This is the long member of a robot's upper arm, between shoulder and elbow. The shoulder motor works at its limit, so weight matters.

Interfaces, from the shoulder end:

- An end flange at each end, with shoulders 262 mm apart. Each has a plug 87.5 across and 16 long that enters the member.
- Each plug has four 3 mm cross holes, 4.5 from its shoulder, at 45°, 135°, 225° and 315°.
- The flanges are 92 across, and the outside has to run on flush from them. Soft collars with a 90 mm lip slide along it and grip it.
- A loose cable harness, 5.2 across, runs inside.

Bending moment: 200 N m at peak. Visible, indoors, splashed at times. 500 a year.

For bending at low weight a thin wall far from the axis is best, and the flanges already give 92 mm. Drawn 6063-T6 tube, 92 × 2.5, does it without any tooling. At 262 mm it weighs about 0.5 kg.

Only the ends need machining. Each is bored to 87.6 for 17 mm, which takes 0.3 off the wall and makes a true seat. That leaves 0.05 mm a side round the plug for adhesive, and 1 mm beyond the plug's end. A 0.5 chamfer leads the plug in.

Four 3 mm holes at each end match the plug's, so pins fix the angle and back up the bond.

The bored end is the weakest full section: 200,000 N mm / 13,600 mm³ = 15 MPa, far below what 6063-T6 bears, even with the stress raised at the pin holes. The outside stays as drawn and is anodised, smooth enough for the collars to slide on.

CAD program (OpenSCAD, mm):

```openscad
// Upper tube. The outside stays as drawn; only the bored ends fit anything.

$fn = 192;
eps = 0.01;

UPPER_ARM = 420;
LEAD = 0.5;  // lead-in chamfer
EDGE = 0.3;  // outer chamfer
d = 92;
wall = 2.5;
TUBE_Z = 1;
END_LAP = 16;
TUBE_SKIM = 0.6;
TUBE_PIN_D = 3;
TUBE_PIN_Z = 5.5;
TUBE_PIN_ANGLES = [45, 135, 225, 315];
LARGE_BRANCH = 80;
MIDDLE_BRANCH = 76;

TUBE_LENGTH = UPPER_ARM - LARGE_BRANCH - MIDDLE_BRANCH - 2 * TUBE_Z;
bore = d - 2 * wall;
tube_seat_d = bore + TUBE_SKIM;
depth = END_LAP + 1;
tube_pin_heights = [TUBE_PIN_Z - TUBE_Z, TUBE_LENGTH + TUBE_Z - TUBE_PIN_Z];

// Half section of the tube, for revolving about Z.
module tube_section() {
    r = d / 2;
    seat = tube_seat_d / 2;
    polygon([
        [seat, LEAD],
        [seat + LEAD, 0],
        [r - EDGE, 0],
        [r, EDGE],
        [r, TUBE_LENGTH - EDGE],
        [r - EDGE, TUBE_LENGTH],
        [seat + LEAD, TUBE_LENGTH],
        [seat, TUBE_LENGTH - LEAD],
        [seat, TUBE_LENGTH - depth],
        [bore / 2, TUBE_LENGTH - depth - 0.5],
        [bore / 2, depth + 0.5],
        [seat, depth]
    ]);
}

// Holes for the pins through the tube's wall.
module tube_pins(z) {
    for (angle = TUBE_PIN_ANGLES)
        rotate([0, 0, angle])
            translate([d / 2 - wall - 1, 0, z])
                rotate([0, 90, 0])
                    cylinder(d = TUBE_PIN_D, h = wall + 1 + eps, $fn = 96);
}

difference() {
    rotate_extrude() tube_section();
    for (z = tube_pin_heights) tube_pins(z);
}
```
